- Closes the underside of a robot's base, to keep dust and splashes from the wiring.
- It goes into a round recess, 88.6 mm across and 3.4 mm deep from the base's bottom face. The recess ends in a shoulder with an inner diameter of 84 mm.
- Inside the shoulder lies a foam gasket, 83.5 mm outside and 56 mm inside, which this part must press down level with the shoulder. It pushes back with roughly 150 N.
- Four M3 threads in the base, on a radius of 37 mm, 90° apart.
- The base is bolted to a flat plate, so nothing may stand below its bottom face.
- Damp air; 2,000 a year.

A flat disc is enough, because the shoulder sets how far the gasket is pressed. At 88 mm across, it has 0.3 mm of play all round in the recess and lands on a ring nearly 2 mm wide.

The recess is 3.4 mm deep. A 3 mm sheet stays 0.4 mm inside the base's bottom face and is stiff enough to spread the gasket's 150 N between four screws. Raised screw heads would touch the plate below, so the holes are countersunk for M3. The countersink takes 1.7 mm of the thickness and leaves 1.3 mm of straight hole under the head.

The disc is laser-cut from 5052-H32, which resists damp air without a coating, and the four holes are then drilled and countersunk. It needs no tooling of its own.

The model, in CadQuery:

```python
"""Base cover. Z0 is the face that lands on the recess's shoulder; Z points down, out of the base."""

import cadquery as cq

CLEAR = {2: 2.4, 2.5: 2.9, 3: 3.4, 4: 4.5, 5: 5.5, 6: 6.6}
SINK = 2.24  # ISO 10642 head, in thread diameters
FLOOR_D = 88
FLOOR_T = 3
FLOOR_SCREW_R = 37

result = (
    cq.Workplane("XY")
    .circle(FLOOR_D / 2)
    .extrude(FLOOR_T)
    .faces(">Z")
    .workplane()
    .polarArray(FLOOR_SCREW_R, 45, 360, 4)
    .cskHole(CLEAR[3], SINK * 3, 90)
)
```
